An air cylinder under a motion platform needs its rod; 36 are needed a year.

- The piston's seat and the fork's seat are round recesses for a 70 mm rod, with their floors 1,613 apart.
- At each end an M20 screw comes in through the seat, 33 deep.
- In the piston's seat a 28 x 3 O-ring presses on the rod's end face, and keeps the cylinder's air from leaking out by the screw's hole.
- The rod slides in a 70 mm composite bush and past a double-lip wiper, whose free lips measure 68.8 across, at up to 1.3 m/s, eight hours a day. It has to finish to f7.
- Compression: 31 kN at most, with the cylinder's two pivots up to 3,390 apart.
- The upper part stands in open hall air, so it mustn't rust or wear the wiper.

Sliding all day past a wiper asks for a hard, smooth, rustproof skin on a plain bar. Ground C45 shafting comes straight and nearly to size, so the work is sawing a little over length, facing both ends square and smooth to 1,613, grinding, tapping, plating and polishing. An end left as sawn would leak at the piston's O-ring and could stand crooked in its seat.

The bar is ground to 69.90. Hard chrome adds 0.025 a side, for a finished 69.95, which gives the bush 0.05 of play and meets f7.

For buckling I take the bar over the whole distance between the pivots: π²EI/L² is about 211 kN, over six times the load. A solid bar is therefore safe without further thought.

Both ends are alike, with an M20 thread 42 deep. The screws use 33 of it and can't bottom. A 1 mm chamfer leads the ends into their seats. It also saves the wiper's lips when the rod is pushed through: it brings the end down to 67.9 across, 0.9 less than the free lips. A 0.5 mm chamfer would leave the end at 68.9, 0.1 more than the lips, and its edge would catch them.

CAD program (CadQuery, mm):

```python
"""Support rod."""

import cadquery as cq

SUPPORT_FOOT_Y, SUPPORT_FOOT_Z = 1778, 125
SUPPORT_TOP_Y, SUPPORT_TOP_Z = 225, 1780
SUPPORT_WAY = cq.Vector(0, SUPPORT_TOP_Y - SUPPORT_FOOT_Y, SUPPORT_TOP_Z - SUPPORT_FOOT_Z)
SUPPORT_L = SUPPORT_WAY.Length
PITCH = {6: 1, 8: 1.25, 10: 1.5, 12: 1.75, 20: 2.5}
DRILL_PAST = 3  # pitches drilled beyond a blind thread
CHROME, ROD_PLAY = 0.025, 0.05  # a side, and what a plated rod then has in its bush: f7
ROD_UNDER = ROD_PLAY + 2 * CHROME  # rods are drawn as they are ground, before plating
EDGE = 1
FORK_BACK = 100
FORK_SEAT = 8
AIR_ROD_D, AIR_ROD_TAP = 70, 42
PISTON_L = 48
PISTON_SEAT = 10
PISTON_AT = 527  # from the cylinder's lower pivot to the piston's underside, with the platform parked
AIR_ROD_AT = PISTON_AT + PISTON_L - PISTON_SEAT
AIR_ROD_L = round(SUPPORT_L - FORK_BACK + FORK_SEAT - AIR_ROD_AT)


def bore(body, face, d, depth):
    """A hole that goes into the body from the middle of the selected face."""
    return body.faces(face).workplane(origin=(0, 0, 0)).hole(d, depth)


def blind_thread(body, face, size, depth):
    body = bore(body, face, size, depth)
    return bore(body, face, size - PITCH[size], depth + DRILL_PAST * PITCH[size])


rod = (
    cq.Workplane("XY")
    .circle((AIR_ROD_D - ROD_UNDER) / 2)
    .extrude(AIR_ROD_L)
    .edges("%CIRCLE")
    .chamfer(EDGE)  # brings the ends below the wiper's free lips, 68.8 across
)
for end in ("<Z", ">Z"):
    rod = blind_thread(rod, end, 20, AIR_ROD_TAP)

result = rod
```
